Bottom half of a laboratory shaker's case; it carries the drive and the mains parts. Millimetres; z from the bench, x = y = 0 at the platform's centre, front at -y.

- Upper housing: seam at z 61, falling 22.5° forward of y -182; plan 260 wide, y -257 to 167. Its 3.5 mm screw bosses end at z 70 at (±110; 152, 49, -98) and (-25, 149), z 43 at (±110, -232), z 38 at (±35, -242).
- Drive base, 5.2 kg: underside z 27, M4 threads at (±82; 80, 10, -60, -130).
- Feet: M6 x 10 studs, shoulders at z 22, at (±101; 126, -38, -194).
- Power supply: 3 mm screws, 69.9 x 44.5 about (54, 133).
- Mains inlet: cut-out 32 wide, 27.5 high, 3 mm panel, rear, x -65, z 43.
- Cover under the nose: 15 wide at x 85, forward of y -238; screw at y -230.
- Mains cable clip: 3.5 mm screw at (-30, 105), underside z 38.
- Beeper: above the floor at (46, -214); needs sound holes.
- Sideways shake 31 N at 1,200 rpm.
- Spills must drain; flame-retardant; 3,000 a year.

Many bosses at fixed places, a curved seam and 3,000 a year point to injection moulding. Flame-retardant PC-ABS suits a case with mains inside. Walls are 3 mm, which the inlet's snaps also need, and most upright faces are drafted. The inlet opening needs a slide.

Eleven hollow towers rise to the upper bosses, so the closing screws enter from below. Low pads lift the drive base 2 mm off the floor, with recesses beneath for the wide washers under the screw heads.

The feet pass the shake into the floor. Each stud has a 14 mm boss for a heat-set insert, and a rib 10 mm above the floor ties the three bosses of each side together. A common M6 insert needs a hole of 8.0 mm: in one of 6.9 mm, 1.1 mm too small, it would jam or split the boss. The six holes are therefore 8.0 mm across, widened by a slight draft to 8.1 mm at the mouth, which still leaves 3 mm of wall round them.

The supply stands on bosses 10 mm above the floor, and six slots of 4 x 20 mm drain it. A 2.5 mm tongue inside the seam overlaps the upper housing.

CAD program (CadQuery, mm):

```python
"""Lower housing."""

import cadquery as cq
from math import atan, cos, degrees, radians, sin, sqrt, tan

BODY_W, REAR_Y, NOSE_Y = 260, 167, -257
NOSE_R, NOSE_CORNER_R, REAR_CORNER_R, EDGE_R = 1000, 16, 9, 3
BOTTOM_Z, SEAM_Z, DECK_Z = 22, 61, 86
SLOPE, KNEE_Y, CREASE_Y = 22.5, -182, -167  # seam and deck turn down toward the nose
WALL, ROOF, DRAFT = 3, 3.5, 1
ROOT_R, GRILLE_AT = 1, (46, -214)
TONGUE_H, TONGUE_IN, MOULD_PLAY = 2.5, 1.5, 0.25  # the housings overlap inside the seam
FLOOR_Z = BOTTOM_Z + WALL
LOWER_LEAN = (7.5, 5, 1)
SIDE_BULGE = 0.2  # of the lean
FLUTES, FLUTE_PITCH, FLUTE_W, FLUTE_DEPTH, FLUTE_TOP = 6, 49, 14, 2.5, 51
DRAINS, DRAIN_W, DRAIN_L = [(x, y) for x in (-92, 92) for y in (45, -95, -165)], 4, 20  # slots in the floor
BOSS_H, TOWER_D, TOWER_DRAFT = 13, 11.5, 0.75
TOWERS = [(s * x, y) for s in (-1, 1) for x, y in ((110, 152), (110, 49), (110, -98), (110, -232), (35, -242))] + [(-25, 149)]
COVER_X, COVER_W = 85, 15
COVER_END_Y, COVER_SCREW_Y = -238, -230
REAR_LEAN = atan(LOWER_LEAN[2] / (SEAM_Z - BOTTOM_Z))
INLET = cq.Plane(
    origin=(-65, REAR_Y - 18 * sin(REAR_LEAN), SEAM_Z - 18 * cos(REAR_LEAN)),
    xDir=(0, sin(REAR_LEAN), cos(REAR_LEAN)),
    normal=(0, cos(REAR_LEAN), -sin(REAR_LEAN)),
)
INLET_CUT = (27.5, 32)
SUPPLY_X, SUPPLY_Y, SUPPLY_Z = 54, 133, FLOOR_Z + 10  # on bosses, clear of a wet floor
SUPPLY_HOLES = [(SUPPLY_X + sx * 69.9 / 2, SUPPLY_Y + sy * 44.5 / 2) for sx in (-1, 1) for sy in (-1, 1)]
MAINS_CLIP, MAINS_CLIP_Z = (-30, 105), FLOOR_Z + 13  # its screw, on a boss
FOOT_X, FOOT_YS = 101, (126, -38, -194)
FEET = [(x, y) for x in (-FOOT_X, FOOT_X) for y in FOOT_YS]
STUD_L = 10
INSERT_HOLE_D, INSERT_ROOM = 8, STUD_L + 1.5  # for a heat-set M6 insert
FOOT_BOSS_D, FOOT_BOSS_H = 14, 14
KEEL_X, KEEL_W, KEEL_H = FOOT_X - 2, 2.2, 13  # a rib ties each side's three bosses together
WIDE_WASHER = (4.3, 12, 1)
PAD_H = 2
BASE_Z = FLOOR_Z + PAD_H
BASE_SCREWS = [(x, y) for x in (-82, 82) for y in (80, 10, -60, -130)]


def rounded(wire, corners, radius):
    """The face inside a flat wire, with the selected corners rounded."""
    face = cq.Face.makeFromWires(wire)
    return face.fillet2D(radius, cq.Workplane(obj=face).vertices(corners).vals())


def outline(knee, z, slope, side, nose, rear, inset=0):
    """A housing's plan as two faces: level behind the knee and sloping before it."""
    half = BODY_W / 2 - side - inset
    reach = (knee - NOSE_Y - nose - inset) / cos(radians(slope))
    end = NOSE_R - sqrt(NOSE_R**2 - half**2) - reach
    length = REAR_Y - rear - inset - knee
    level = cq.Workplane("XY", origin=(0, knee, z))
    back = level.polyline([(-half, 0), (half, 0), (half, length), (-half, length)]).close().val()
    front = (
        cq.Workplane("XY", origin=(0, knee, z))
        .transformed(rotate=(slope, 0, 0))
        .moveTo(-half, end)
        .lineTo(-half, 0)
        .lineTo(half, 0)
        .lineTo(half, end)
        .threePointArc((0, -reach), (-half, end))
        .close()
        .val()
    )
    return [
        rounded(back, ">Y", REAR_CORNER_R - min(inset, WALL)),
        rounded(front, "<Y", NOSE_CORNER_R - inset),
    ]


def lofted(*plans):
    """The solid through several such plans."""
    rings = [
        cq.Wire.assembleEdges(
            cq.Workplane(obj=back).edges("not <Y").vals() + cq.Workplane(obj=front).edges("not >Y").vals()
        )
        for back, front in plans
    ]
    sides = cq.Solid.makeLoft(rings).Faces()
    shell = cq.Shell.makeShell([*sides, *plans[0], *plans[-1]])
    return cq.Workplane(obj=cq.Solid.makeSolid(shell).fix())


def seam_band(low, high, inset):
    """A drafted plug that follows the seam, from low to high above it."""
    return lofted(*[outline(KNEE_Y, SEAM_Z + h, SLOPE, 0, 0, 0, inset + h * tan(radians(DRAFT))) for h in (low, high)])


def lower_body(inset=0, floor=0, rise=0):
    rows = zip((0, 0.5, 1), (0, 0.5 - SIDE_BULGE, 1))
    high, low, (side, nose, rear) = SEAM_Z + rise, BOTTOM_Z + floor, LOWER_LEAN
    return lofted(*[outline(KNEE_Y, high + t * (low - high), degrees(atan((1 - t) * tan(radians(SLOPE)))), k * side, k * nose, t * rear, inset) for t, k in rows])


def boss_z(y):
    """Where a tower of the lower housing meets its boss in the upper one."""
    return round(DECK_Z - ROOF - BOSS_H - max(CREASE_Y - y, 0) * tan(radians(SLOPE)))


def pins(places, z, d, h, draft=DRAFT, down=False):
    """Drafted round bosses or holes that are d across at their free end."""
    root = d / 2 + h * tan(radians(draft))
    if down:
        cone = cq.Solid.makeCone(d / 2, root, h, cq.Vector(0, 0, -h))
    else:
        cone = cq.Solid.makeCone(root, d / 2, h)
    return cq.Workplane("XY", origin=(0, 0, z)).pushPoints(places).eachpoint(lambda place: cone.moved(place))


def flute_blocks(grow):
    half, top = (FLUTE_W + 2 * grow + 1) / 2, FLUTE_TOP + grow
    half_top = half - top * tan(radians(DRAFT))
    flute = (
        cq.Workplane("YZ")
        .polyline([(-half, 0), (half, 0), (half_top, top), (-half_top, top)])
        .close()
        .extrude(BODY_W, both=True)
        .edges("|X and >Z")
        .fillet(3 + grow)
    )
    ys = [(i - (FLUTES - 1) / 2) * FLUTE_PITCH for i in range(FLUTES)]
    return cq.Workplane(obj=cq.Compound.makeCompound([flute.translate((0, y, 0)).val() for y in ys]))


def lower_shell():
    """The lower housing's plain wall, with its flutes and the tongue of the seam."""
    room = (
        lower_body(WALL, WALL, TONGUE_H)
        .clean()
        .faces("<Z")
        .edges()
        .fillet(1.5)
        .cut(flute_blocks(2.5).cut(lower_body(WALL + FLUTE_DEPTH, -1)))
    )
    return (
        lower_body()
        .clean()
        .faces("<Z")
        .edges()
        .fillet(EDGE_R)
        .cut(flute_blocks(0).cut(lower_body(FLUTE_DEPTH, -1)))
        .union(seam_band(0, TONGUE_H, TONGUE_IN))
        .cut(room)
    )


def cover_block(play):
    return cq.Workplane("XY", origin=(COVER_X, COVER_END_Y + play - 30, BOTTOM_Z - 1)).box(
        COVER_W + 2 * play, 30, 16, centered=(True, False, False)
    )


def floor_bosses():
    z = BOTTOM_Z + 1
    bosses = cq.Workplane("XY")
    for x, y in TOWERS:
        bosses.add(pins([(x, y)], z, TOWER_D, boss_z(y) - z, TOWER_DRAFT))
    bosses.add(pins(BASE_SCREWS, z, WIDE_WASHER[1] + 6, BASE_Z - z, 10))  # pads under the drive base
    bosses.add(pins(FEET, z, FOOT_BOSS_D, FOOT_BOSS_H - 1))
    for x in (-KEEL_X, KEEL_X):
        bosses.add(
            cq.Workplane("XY", origin=(x, (FOOT_YS[0] + FOOT_YS[-1]) / 2, z))
            .rect(KEEL_W, FOOT_YS[0] - FOOT_YS[-1])
            .extrude(KEEL_H - 1, taper=DRAFT)
        )
    bosses.add(pins(SUPPLY_HOLES, z, 6.5, SUPPLY_Z - z))
    bosses.add(pins([MAINS_CLIP], z, 8, MAINS_CLIP_Z - z))
    return bosses


def floor_holes():
    holes = cq.Workplane("XY")
    for x, y in TOWERS:  # the towers' screws go in from below
        holes.add(pins([(x, y)], BOTTOM_Z, TOWER_D - 4, boss_z(y) - BOTTOM_Z - WALL, TOWER_DRAFT))
        holes.add(cq.Workplane("XY", origin=(x, y, BOTTOM_Z)).circle(2).extrude(boss_z(y) - BOTTOM_Z))
    holes.add(pins(BASE_SCREWS, BOTTOM_Z, WIDE_WASHER[1] + 1, PAD_H))
    holes.add(pins(BASE_SCREWS, BOTTOM_Z, 5, WALL + PAD_H))
    holes.add(pins(FEET, BOTTOM_Z, INSERT_HOLE_D, INSERT_ROOM, 0.25))  # little draft, so that the insert grips all along
    for x, y in DRAINS:
        holes.add(
            cq.Workplane("XY", origin=(x, y, FLOOR_Z)).slot2D(DRAIN_L, DRAIN_W, 90).extrude(-WALL, taper=-DRAFT)
        )
    holes.add(cq.Workplane("XY", origin=(COVER_X, COVER_SCREW_Y, FLOOR_Z)).circle(1.7).extrude(-WALL))
    grille = [(GRILLE_AT[0] + 5 * (i - 1.5), GRILLE_AT[1] + 5 * (j - 1)) for i in range(4) for j in range(3)]
    holes.add(pins(grille, BOTTOM_Z, 2.5, WALL))  # sound holes under the beeper
    return holes


def inlet_opening(depth):
    opening = rounded(cq.Workplane(INLET).rect(*INLET_CUT).val(), None, 1.5)
    start = opening.translate(cq.Vector(0, -2 * WALL, 0))
    return cq.Workplane(obj=cq.Solid.extrudeLinear(start, cq.Vector(0, depth + 2 * WALL, 0)))


housing = lower_shell().union(floor_bosses())
floor_face = housing.faces("|Z").filter(lambda f: abs(f.Center().z - FLOOR_Z) < 0.1).val()
roots = [edge for wire in floor_face.innerWires() for edge in wire.Edges()]
housing = (
    housing.newObject(roots)
    .fillet(ROOT_R)
    .cut(pins(SUPPLY_HOLES, SUPPLY_Z, 2.3, SUPPLY_Z - FLOOR_Z, 0.5, down=True))
    .cut(pins([MAINS_CLIP], MAINS_CLIP_Z, 2.7, MAINS_CLIP_Z - FLOOR_Z, 0.5, down=True))
    .cut(floor_holes())
    .cut(cover_block(MOULD_PLAY))
    .cut(inlet_opening(WALL))
)

result = housing
```
